- A fork carriage shifts sideways on a frame. Its lower bar leans against the frame, and this part is the sliding surface between them.
- Fixed to the frame's low bar, 70 mm high, which has two M6 threads 90 mm apart on its centreline.
- The gap to the steel bar that slides past is 10 mm. That bar is 67 mm high and covers the low bar from 1 mm below its foot to 4 mm below its top.
- Grease arrives through a 4 mm hole in the low bar, 24 mm outboard of the threads' midpoint.
- Up to 24 kN on each, with the load shifted fully to one side; travel ±50 mm at 50 mm/s.
- It must be replaceable, and worn parts must not let steel touch steel.
- 120 a year.

Acetal slides well on painted or bare steel, takes grease and wears in place of the bars. The pad is cut from 10 mm sheet, which fills the gap, then drilled and countersunk.

It is 120 x 56 mm, so its whole height stays on the moving bar. Less the screw and grease holes, about 6,030 mm² bears the load: 24 kN gives 4 MPa.

The countersinks are sunk so that the screw heads lie 3 mm under the face. That is the wear allowance: the pad can lose nearly 3 mm before a head scores the bar.

Only one grease hole is used, but there are two, 24 mm to either side of the centre. The pad is then symmetrical and fits at the left or right, either way up. They are 6 mm wide over the bar's 4 mm bore, so small errors in position don't shut off the grease.

CAD program (FreeCAD, mm):

```python
"""Thrust pad."""

import FreeCAD as App
import Part
from FreeCAD import Vector

SIDES = (-1, 1)
CLEAR = {3: 3.4, 4: 4.5, 5: 5.5, 6: 6.6, 8: 9, 10: 11, 12: 13.5, 16: 17.5, 20: 22}
SUNK = {6: 13.8, 10: 22.8}  # countersink for ISO 10642
LOW_BAR_X = (1314, 1354)
PAD_L = 120
PAD_SCREW = 45
PAD_WEAR = 3
GREASE_D = 4
GREASE_OFF = 24
FACE_X = (1384, 1400)
BACK_BAR_T = 20

BACK_BAR_X = (FACE_X[0] - BACK_BAR_T, FACE_X[0])
PAD_T = BACK_BAR_X[0] - LOW_BAR_X[1]


def countersink(start, d, deeper=0):
    r = CLEAR[d] / 2
    sunk_r = SUNK[d] / 2 + deeper
    sunk_h = sunk_r - r  # 90 degree countersink
    cone = Part.makeCone(r, sunk_r, sunk_h, start - Vector(0, 0, sunk_h))
    shank = Part.makeCylinder(r, 20 - sunk_h, start - Vector(0, 0, 20))
    return shank.fuse(cone)


pad = Part.makeBox(PAD_L, 56, PAD_T, Vector(-PAD_L / 2, -56 / 2, 0))
corners = [e for e in pad.Edges if e.BoundBox.ZLength > PAD_T / 2]
pad = pad.makeFillet(4, corners)

for s in SIDES:
    pad = pad.cut(Part.makeCylinder((GREASE_D + 2) / 2, PAD_T + 2, Vector(s * GREASE_OFF, 0, -1)))
for s in SIDES:
    pad = pad.cut(countersink(Vector(s * PAD_SCREW, 0, PAD_T), 6, PAD_WEAR))

result = pad.removeSplitter()
Part.show(result)
```
